- Joins a camera head to the hollow shaft that pans it.
- Datum: top face of the fixed housing on the shaft's axis, z up.
- Shaft: 12 mm, with an 8 mm bore for leads. It ends at z = 8 and has a flat 0.5 mm deep toward +y from z = 1 upward.
- Head plate: 4 mm thick, underside at z = 8.5, with M3 threads at x = ±10.5. It is joined to the hub on the bench, and the two are then lowered onto the shaft.
- The housing stands still, so a running gap is needed above it. Tools reach in only from the side.
- Torque 1 N m, 2 at peak. The head weighs about 0.8 kg and sees 3 g bumps.
- Rain. 50 a year.

Only 8.5 mm lies between housing and plate. I use 8 of it for the hub and leave 0.5 as the running gap.

It is a turned 6061 disc, 30 mm across, with a 12.02 mm bore that slides onto the shaft. Two M3 screws go up into the plate from below. Their heads sit in 3.5 mm counterbores, half a millimetre inside the underside, so they cannot rub on the housing. The 30 mm diameter leaves 1.5 mm of metal outside those counterbores.

An M4 set screw enters from +y at half height and presses on the shaft's flat. It can be reached from the side once the head is on, and loosening it frees the head from the shaft. A bump bends the joint by about 0.8 × 9.81 × 3 × 0.07 m = 1.6 N m, at most about 65 N in an M3 screw.

CAD program (OpenSCAD, mm):

```openscad
/* Pan hub. */

$fn = 96;
eps = 0.01;

GAP = 0.5;
HEAD_HUB = [28, 8];
PAN_HUB = 30;
PAN_SHAFT = [12, 8];
PAN_PLATE_Z = GAP + HEAD_HUB[1];

bore = PAN_SHAFT[0] + 0.02;
bore_chamfer = 0.3;
rim_chamfer = 0.5;

// M3 cap screws, heads down
hub_screw_x = 10.5;
hub_screw_hole = 3.4;
hub_screw_head = 6;
grip = 4.5;
sink = HEAD_HUB[1];  // counterbore above the head's seat

// M4 set screw
set_screw_d = 4;
set_screw_y = 13.5;
through = 8.3;  // wall that is tapped right through
curved = 2;     // how far the hole runs on where the faces are round

module hub_blank() {
    rotate_extrude()
        polygon([
            [bore / 2 + bore_chamfer, GAP],
            [PAN_HUB / 2 - rim_chamfer, GAP],
            [PAN_HUB / 2, GAP + rim_chamfer],
            [PAN_HUB / 2, PAN_PLATE_Z],
            [bore / 2, PAN_PLATE_Z],
            [bore / 2, GAP + bore_chamfer]
        ]);
}

// Clearance hole from the plate's face, with the head's counterbore below it.
module hub_screw_clear() {
    translate([0, 0, PAN_PLATE_Z - grip - eps])
        cylinder(d = hub_screw_hole, h = grip + 2 * eps);
    translate([0, 0, PAN_PLATE_Z - grip - sink])
        cylinder(d = hub_screw_head, h = sink);
}

module set_screw_tap() {
    translate([0, set_screw_y - through, PAN_PLATE_Z / 2])
        rotate([-90, 0, 0])
            cylinder(d = set_screw_d, h = through + curved);
}

difference() {
    hub_blank();
    for (x = [-hub_screw_x, hub_screw_x])
        translate([x, 0, 0])
            hub_screw_clear();
    set_screw_tap();
}
```
